At the fixed end of a clamped row of battery cells, this part bears up to 10 kN, spread over 165 × 195 mm, as the cells age; 600 are needed a year. From the middle of its lower edge on the cells' side (y away from them, z up), four M6 rods pull at x ±93, z 23 and 167; M5 studs in the tray below hold it at x ±28, y 20, under washers 10 across; a hold-down on top, at z 190, is bolted with M6 at x ±13, y 17.5; and insulating side sheets push tongues 1 thick and 30 high through it at x ±87.35, z 95. A rear panel stands at y 32, and a live sleeved strap runs down at x −73 to −50 from y 24 on.

Ten kilonewtons between rods 186 mm apart bend the plate with about 255 N m near its middle. A flat plate would have to be thick, so this is a channel, 202 wide and 190 high, bent from 4 mm S355. Its flanges bring the stress from this to about 215 MPa, against a yield of 355.

The back also bends from top to bottom, and there the flanges don't help. Each half of its height takes 5 kN, centred 48.75 mm from the middle, while the rods pull at 72. That makes 116 N m across the 194 mm of 4 mm sheet that the slots leave: about 225 MPa on average, and more midway between the rods. Half as much again there would be about 340, which is still below yield, but with little to spare.

The flanges are 20 mm wide, but the M6 holes reach to y 20.5. So the top one widens to 24 over its middle 80 mm, and the lower one to 28 to seat the M5 washers. Both taper back at 45 degrees, which leaves 4 mm to the live strap.

The M6 threads for the hold-down are tapped in the top flange. Slots 4 × 30.4 let the side sheets' tongues slide. Laser and brake form it without a press tool.

The part in CadQuery (millimetres):

```python
"""End plate. Stands fast at the rear of a row."""

import cadquery as cq

CLEAR = {3: 3.4, 4: 4.5, 5: 5.5, 6: 6.6, 8: 9}  # ISO 273 clearance holes
CELL_W = 173.7
LINER = 1
TENON_SLOT = (4, 30.4, 1)
PLATE_T, PLATE_W, PLATE_H, PLATE_FLANGE, PLATE_BEND = 4, 202, 190, 20, 7.5
PLATE_LIP = (80, 24)
END_FOOT = (80, 28)
END_STUD = (28, 20)
FOOT_STUD = 5
ROD_X, ROD_DZ = 93, 72  # from the plate's middle
RODS = [(side * ROD_X, PLATE_H / 2 + dz) for dz in (-ROD_DZ, ROD_DZ) for side in (-1, 1)]
ROD_D = 6
HOLD_SCREWS_X, HOLD_SCREW_OUT, HOLD_SCREW = (-13, 13), 17.5, 6  # M6, in the plates' top flanges


def flange(long, lip):
    """The outline of a flange with a lip, long at its tip, that reaches out to y = lip with 45 degree ends."""
    w, root = PLATE_W / 2, long / 2 + lip - PLATE_FLANGE
    return cq.Sketch().polygon([
        (-w, 0), (w, 0), (w, PLATE_FLANGE), (root, PLATE_FLANGE), (long / 2, lip),
        (-long / 2, lip), (-root, PLATE_FLANGE), (-w, PLATE_FLANGE), (-w, 0),
    ])


def channel(reach):
    """The bent sheet, with flanges that go out to y = reach."""
    t, h, r = PLATE_T, PLATE_H, PLATE_BEND + PLATE_T
    return (
        cq.Workplane("YZ")
        .moveTo(reach, 0)
        .lineTo(r, 0)
        .tangentArcPoint((0, r), relative=False)
        .lineTo(0, h - r)
        .tangentArcPoint((r, h), relative=False)
        .lineTo(reach, h)
        .lineTo(reach, h - t)
        .lineTo(r, h - t)
        .tangentArcPoint((t, h - r), relative=False)
        .lineTo(t, r)
        .tangentArcPoint((r, t), relative=False)
        .lineTo(reach, t)
        .close()
        .extrude(PLATE_W / 2, both=True)
    )


def clamp_plate(foot):
    """A channel whose back presses the cells; foot is the outline of its lower flange. Origin: middle of the back's lower edge; the flanges point to +y."""
    lower = cq.Workplane("XY").placeSketch(foot).extrude(PLATE_H / 2)
    upper = cq.Workplane("XY", origin=(0, 0, PLATE_H / 2)).placeSketch(flange(*PLATE_LIP)).extrude(PLATE_H / 2)
    reach = lower.val().BoundingBox().ymax

    hold_screws = (
        cq.Workplane("XY", origin=(0, 0, PLATE_H))
        .pushPoints([(x, HOLD_SCREW_OUT) for x in HOLD_SCREWS_X])
        .circle(HOLD_SCREW / 2)
        .extrude(-PLATE_T)
    )
    rods = cq.Workplane("XZ").pushPoints(RODS).circle(CLEAR[ROD_D] / 2).extrude(-PLATE_T)
    slot_w, slot_h, slot_r = TENON_SLOT
    slots = (
        cq.Workplane("XZ", origin=(0, 0, PLATE_H / 2))
        .rarray(CELL_W + LINER, 1, 2, 1)
        .rect(slot_w, slot_h)
        .extrude(-PLATE_T)
        .edges("|Y")
        .fillet(slot_r)
    )
    return lower.union(upper).intersect(channel(reach)).cut(hold_screws).cut(rods).cut(slots)


foot = (
    flange(*END_FOOT)
    .push([(-END_STUD[0], END_STUD[1]), (END_STUD[0], END_STUD[1])])
    .circle(CLEAR[FOOT_STUD] / 2, mode="s")
    .reset()
)

result = clamp_plate(foot)
```
